- Three of these clamp a plug-in switch box to an overhead busway duct. People work underneath, so a loosened screw must stay with the box.
- Datum: the duct face, which has tapped M5 holes.
- The box's foot lies on the duct: 3 mm steel with a 5.5 mm hole.
- In line above it is the box's floor, with its underside 22 mm from the duct face: 1.5 mm steel with a 9 mm hole.
- The screw is turned from inside the box with a flat screwdriver. Undone, it must not stand out below the foot.
- DIN 6799 size 5 E-clips, 11 mm across and 0.7 mm thick, are already used in the product.
- Load: 250 N on the handle, 233 mm off the duct, is 58 N·m. Over 120 mm between feet, one screw sees 485 N.
- 4,500 a year, for dry rooms.

A bought screw would be hard to hold captive through both foot and floor, so this one is turned to suit: a thick stem with a short M5 end. 11SMnPb30 cuts cleanly in the groove and thread, and nothing is welded to it. The slot is milled and the piece zinc-plated.

- **Stem:** 8 mm by 25 mm. Its shoulder clamps the foot and cannot pass the 5.5 mm hole. The slotted top stands 4.5 mm above the floor when tight, within easy reach.
- **Thread:** stands 7 mm out of the foot, into the duct.
- **Groove:** 8.5 mm below the floor when the screw is tight. An E-clip there is too wide for the 9 mm hole, so the screw can draw back 8.5 mm and no more. Its tip then sits 1.5 mm inside the foot, still guided by the hole.
- **Relief:** 3.8 mm across, so the thread runs out before the shoulder seats. It is the weakest section: 485 N over 11.3 mm² is 43 MPa, before tightening.

The model, in build123d:

```python
"""Mounting screw, drawn upside down: slotted top at z = 0, thread upward. When it is tight, the duct face is at z = 28."""

from build123d import *

THICK = 3
M5 = 5
FOOT_H = 22
STEM_D, STEM_L, STEM_BACK = 8, 25, 8.5
CLIP_D = 5
GROOVE = 0.8
UP = (Align.CENTER, Align.CENTER, Align.MIN)
CUT = Mode.SUBTRACT


def stepped(*steps):
    """A round piece from z = 0 upward; each step is a diameter and a length."""
    with BuildPart() as piece:
        z = 0
        for d, length in steps:
            with Locations((0, 0, z)):
                Cylinder(d / 2, length, align=UP)
            z += length
        rims = piece.edges().filter_by(GeomType.CIRCLE).sort_by(Axis.Z)
        chamfer(rims[-1], 0.3)
    return piece.part


STEM_LOW = FOOT_H - THICK - STEM_BACK - GROOVE
SCREW_STEPS = [(STEM_D, STEM_L - STEM_LOW - GROOVE), (CLIP_D, GROOVE), (STEM_D, STEM_LOW), (3.8, 1.5), (M5, 8.5)]
SLOT_W = 1.5
STEM_SLOT = 2

with BuildPart() as screw:
    add(stepped(*SCREW_STEPS))
    Box(2 * STEM_D, SLOT_W, STEM_SLOT, align=UP, mode=CUT)

result = screw.part
```
